Flakes from a vacuum line must not reach the hair-thin hot wire of a gauge. A guard in the gauge's inlet stops them.

- Inlet, measured from its seal face: the bore is 10.0 mm across down to depth 15, then 9.5 mm.
- The first 3 mm belong to the user's centring ring.
- Stop every flake over 1.2 mm wide, also at the edge, and let gas through in both directions.
- The guard goes in last, from the seal face, when no more welding is possible. It must be clean for vacuum, so nothing that gives off gas may hold it.
- If it clogs, a sudden pump-down can press on it with 1 bar over the bore, about 8 N.
- Bake at 85 °C. Quantity: 3,000 a year.

With welding and adhesive ruled out, the guard has to hold itself, so I draw a cup from 0.38 mm 304 sheet and press it into the 10 mm bore. The cup is 10.08 mm outside. That 0.08 mm is well beyond the roughly 0.01 mm that the wall can give elastically, so the wall yields a little and stays tight across the bore's tolerance. The 5 mm height keeps it straight as it goes in. With its floor at depth 15, its rim is at depth 10, clear of the centring ring.

The floor has nineteen 1 mm holes: one in the middle, then rings of six and twelve. They open about 15 mm². The smallest web is 0.65 mm, wider than the sheet is thick, so the holes pierce cleanly. All of them lie on the flat inside the 1.15 mm corner radius. No gap is left at the edge.

The model, in build123d:

```python
"""Screen. A pierced cup, pressed deep into the flange's neck after the last weld.

The outside of its floor is z = 0, which sits at depth 15; z points back to the seal face.
"""

from build123d import *

SCREEN_D, SCREEN_H, SCREEN_T, SCREEN_R, SCREEN_HOLE, SCREEN_PITCH = 10.08, 5, 0.38, 1.15, 1, 1.65
SCREEN_HOLES = [place.position for ring, count in enumerate((1, 6, 12)) for place in PolarLocations(ring * SCREEN_PITCH, count)]
UP = (Align.CENTER, Align.CENTER, Align.MIN)

with BuildPart() as screen:
    Cylinder(SCREEN_D / 2, SCREEN_H, align=UP)
    fillet(screen.edges().sort_by(Axis.Z)[0], SCREEN_R)
    offset(amount=-SCREEN_T, openings=screen.faces().sort_by(Axis.Z)[-1])
    with Locations(*SCREEN_HOLES):
        Hole(SCREEN_HOLE / 2)

result = screen.part
```
